Each shelf of a battery rack rests at its rear on a bar between two posts. The same bar holds an upright connector wall behind the shelves.

- Posts: part of a welded frame, facing sides 450 apart.
- Shelf: 2 mm sheet with four batteries, 900 N in all, half of it on this bar. Its flat floor ends 10 ahead of the wall's front face.
- Wall: lies on the bar's rear face. At every other level it is held by M5 screws from behind, at 203 to each side of the middle and 8 below the shelf's top face.
- The batteries of the row below reach to 16.8 under the shelf sheet.
- 9,000 a year, indoors.

Flat bar of 20 × 12 in S235, sawn to 450, does this without folding. Laid flat, it is 20 deep, which puts 10 mm of bar under the shelf's flat floor and gives the wall's screws a long thread. Its height of 12 leaves 4.8 mm over the batteries below.

With 450 N spread over a freely supported span of 450, the moment is 450 × 450 / 8 = 25,300 N mm. The section modulus is 20 × 12² / 6 = 480 mm³, so the stress is 53 MPa. The sag is about 0.9 mm, and the welded ends reduce it.

Two M5 holes go right through at ±203, at mid-height, which is 8 below the shelf's top face. Every bar is drilled and tapped in the same jig, also those the wall does not use.

The part in CadQuery (millimetres):

```python
"""Rear bar. The origin is the middle of its rear face, 8 below the shelf's top face."""

import cadquery as cq

M5 = 5
OPENING = 450  # clear width of a 19 in rack, EIA-310
REAR_BAR = (20, 12)
WALL_SCREW_X = (-203, 203)

deep, high = REAR_BAR

result = (
    cq.Workplane("XY")
    .box(OPENING, deep, high)
    .translate((0, -deep / 2, 0))
    .cut(
        cq.Workplane("XZ")
        .pushPoints([(x, 0) for x in WALL_SCREW_X])
        .circle(M5 / 2)
        .extrude(deep, both=True)
    )
)
```
